- Forms one end of a heated roller: it carries a bearing and lets a fixed rod heater pass into the roller.
- Datum: the end face of the roller's tube, stainless 304, 50 mm outside, bored to 40 mm H7 for a depth of 22 mm. The joint is permanent.
- Ball bearing 25 × 42 × 9 mm, its inner side 10 mm out from the datum. The inner ring is about 30 mm across at its face. The bearing's housing ends 24 mm out.
- The heater is 16 mm thick and stands still on the axis.
- Load on the bearing up to 250 N, about 50 rpm, roller face up to 100 °C.
- A rubber sleeve is later moulded on the tube, centred by the bearing seats.
- Ten a year.

Everything here is round and must share one axis, so the part is turned. I use 304, which welds to the tube and conducts heat poorly, so less of it reaches the bearing.

A plug 20 mm long and 40.04 mm across presses into the tube and centres the journal; a 1.5 mm taper starts it. A rim 4 mm thick stops on the tube's end. At 49 mm it is 1 mm smaller than the tube, which leaves a step for the weld.

The bearing leans on a 29 mm collar, which touches only the inner ring. Its 25 mm seat is 12 mm long and ends 2 mm inside the housing's outer face. An 18 mm bore clears the heater by 1 mm all round and leaves a 3.5 mm wall under the bearing, ample for 250 N.

The plug is turned first, then the seat true to it in soft jaws, because the sleeve's mould locates on that seat.

CAD program (OpenSCAD, mm):

```openscad
// Heater journal.

$fn = 192;

ROLLER_TUBE = 50;
ROLLER_BORE = 40;
JOURNAL = 25;
JOURNAL_PLUG = 20;
JOURNAL_RIM = 4;
JOURNAL_COLLAR = [29, 6];
JOURNAL_SEAT = 12;
JOURNAL_BORE = 18;
PRESS = 0.04;
LEAD_IN = 0.5;

plug = ROLLER_BORE + PRESS;
collar = JOURNAL_RIM + JOURNAL_COLLAR[1];
end = collar + JOURNAL_SEAT;

// A body of revolution about z, from (diameter, z).
module turned(points) {
    rotate_extrude()
        polygon([for (p = points) [p[0] / 2, p[1]]]);
}

module heater_journal() {
    turned([
        [JOURNAL_BORE, -JOURNAL_PLUG],
        [plug - 1, -JOURNAL_PLUG],
        [plug, 1.5 - JOURNAL_PLUG],
        [plug, 0],
        [ROLLER_TUBE - 1, 0],
        [ROLLER_TUBE - 1, JOURNAL_RIM],
        [JOURNAL_COLLAR[0], JOURNAL_RIM],
        [JOURNAL_COLLAR[0], collar],
        [JOURNAL, collar],
        [JOURNAL, end - LEAD_IN],
        [JOURNAL - 2 * LEAD_IN, end],
        [JOURNAL_BORE, end]
    ]);
}

heater_journal();
```
